A 15 mm deck carries a motor whose module 2, 20° pinion runs on a fixed rack, and the deck's edge is screwed against an upright plate with a nominal gap of 1 mm. This piece fills the gap, and by its thickness the fitter sets the pinion's backlash, which is 0.12 mm at the nominal gap. From one end of the deck's 211 mm edge, three M5 screws cross the gap at 135, 166 and 197 mm, at mid-thickness; the edge's corners are rounded to 3 mm, tooth forces reach 1020 N along the rack, and 800 are needed a year.

Moving the pinion by 1 mm changes its backlash by 2 × tan 20°, or 0.73 mm. Shims in steps of 0.05 mm therefore set it in steps of about 0.04 mm, which is fine enough to take most of the 0.12 mm out.

The thickness is the function, so I want sheet that comes in close thicknesses and needs no coating. Stainless 304 does both: paint would add an unknown layer, and bare mild steel would rust. The laser cuts the strip and its holes.

It is 205 × 15 mm. That covers the flat of the deck's edge and stops 3 mm short of each end, where the corners are rounded. Three 5.5 mm holes let the M5 screws pass, and the joint's clamping holds the strip. The drawing shows the 1 mm size; the fitter picks from the set.

The part in FreeCAD (millimetres):

```python
"""Deck shim. The end of the deck's edge from which the screws are measured lies at y = -25, the deck's mid-thickness at z = 0 and the upright plate's face at x = -145."""

import FreeCAD as App
import Part
from FreeCAD import Vector

CLEAR = {3: 3.4, 4: 4.5, 5: 5.5, 6: 6.6, 8: 9, 10: 11}
BLOCK = {20: (30, 4.6, 44, 77.5, 50.5, 36, 32, 6), 25: (40, 5.5, 48, 84, 58, 35, 35, 8)}
SEAT = {20: (25, 8, 4, 4), 25: (30, 10, 5, 5)}
PLATE_T = 15  # the deck's thickness
CROSS_X = (-259, -179)
CROSS_RAIL_X = CROSS_X[1] + SEAT[20][2]
SLIDE_X = CROSS_RAIL_X + BLOCK[20][0]
SLIDE_V = (-25, 186)
DECK_SCREWS = (110, 141, 172)
SHIM_T = 1  # between deck and upright plate, picked in steps of 0.05 to set each pinion's backlash
X = Vector(1, 0, 0)

shim = Part.makeBox(
    SHIM_T,
    SLIDE_V[1] - SLIDE_V[0] - 6,
    PLATE_T,
    Vector(SLIDE_X - SHIM_T, SLIDE_V[0] + 3, -PLATE_T / 2),
)
corners = [e for e in shim.Edges if e.BoundBox.YLength < 0.01 and e.BoundBox.ZLength < 0.01]
shim = shim.makeFillet(2, corners)

holes = [Part.makeCylinder(CLEAR[5] / 2, SHIM_T, Vector(SLIDE_X, v, 0), -X) for v in DECK_SCREWS]
shim = shim.cut(holes)

result = shim
Part.show(result)
```
